A mobile sanding robot of 550 kg runs on four wheels with slanted rollers. This part joins a wheel's two side plates to its drive shaft. Positions run along the axle from the wheel's middle, outward positive.

- Shaft: 20 mm, from a 25 mm shoulder at -49 to its end at -1. Its 6 mm wide key lies from -42 to -6 and stands 2.5 mm proud.
- An M8 screw with a 28 × 4 mm washer, fitted from outside, holds the wheel on.
- Side plates: 6 mm thick, inner faces at ±43, centre holes 40.3 mm. A 2 mm cover with a 40.5 mm hole lies on the outer one.
- Four M6 × 16 screws on a 54 mm circle hold each side.
- A soft plug for a 32 mm bore closes the outside.
- The rollers leave 127 mm diameter free.
- Load 1.35 kN; torque 57 N m rated, 150 peak.
- Wet, dusty floors. 400 a year.

The key sets the material. At 150 N m it pushes with 150 / 0.010 = 15 kN on 2.5 × 30 mm, which is 200 MPa. That is too close to the yield of mild steel, so I take C45, turned from bar and zinc plated.

The 20 mm bore runs from the shaft's shoulder to the middle. From there a 32 mm bore opens outward: its floor takes the washer, a socket key reaches the screw, and the plug closes it. The keyway runs the whole length of the small bore, so a broach passes straight through.

Both ends carry 40 mm spigots that centre the plates. The outer one is 8 mm long, for plate and cover, the inner one 6. Between them the body is 68 mm across, which leaves 4 mm of steel outside the M6 threads. Chamfers of 0.5 mm lead the parts on.

The part in CadQuery (millimetres):

```python
"""Wheel hub."""

import cadquery as cq

SHEET = 2  # covers
LEAD = 0.5  # lead-in chamfer
PLATE_Z = 43
PLATE_T = 6
HUB_D, HUB_PILOT, HUB_PCD, HUB_ROOM = 68, 40, 54, 32
AXLE_D = 20
KEY_W = 6
KEYWAY_R = 12.8
WHEEL_FACE = PLATE_Z + PLATE_T
SCREW_D, SCREW_LENGTH, SCREW_PITCH = 6, 16, 1
TAP_DEPTH = SCREW_LENGTH + 4 * SCREW_PITCH  # four pitches deeper than the screws reach

pilot, top = HUB_PILOT / 2, WHEEL_FACE + SHEET

hub = (
    cq.Workplane("XZ")
    .polyline([
        (AXLE_D / 2 + LEAD, -WHEEL_FACE),
        (pilot - LEAD, -WHEEL_FACE),
        (pilot, LEAD - WHEEL_FACE),
        (pilot, -PLATE_Z),
        (HUB_D / 2, -PLATE_Z),
        (HUB_D / 2, PLATE_Z),
        (pilot, PLATE_Z),
        (pilot, top - LEAD),
        (pilot - LEAD, top),
        (HUB_ROOM / 2, top),
        (HUB_ROOM / 2, 0),
        (AXLE_D / 2, 0),
        (AXLE_D / 2, LEAD - WHEEL_FACE),
    ])
    .close()
    .revolve(360, (0, 0, 0), (0, 1, 0))
)

keyway = cq.Workplane("XY", origin=(0, 0, -WHEEL_FACE)).box(
    KEYWAY_R, KEY_W, WHEEL_FACE, centered=(False, True, False)
)

# Tapped holes
inner_holes = (
    cq.Workplane("XY", origin=(0, 0, -WHEEL_FACE))
    .polarArray(HUB_PCD / 2, 0, 360, 4)
    .circle(SCREW_D / 2)
    .extrude(TAP_DEPTH)
)
outer_holes = (
    cq.Workplane("XY", origin=(0, 0, top))
    .polarArray(HUB_PCD / 2, 0, 360, 4)
    .circle(SCREW_D / 2)
    .extrude(-TAP_DEPTH)
)

result = hub.cut(keyway).cut(inner_holes).cut(outer_holes)
```
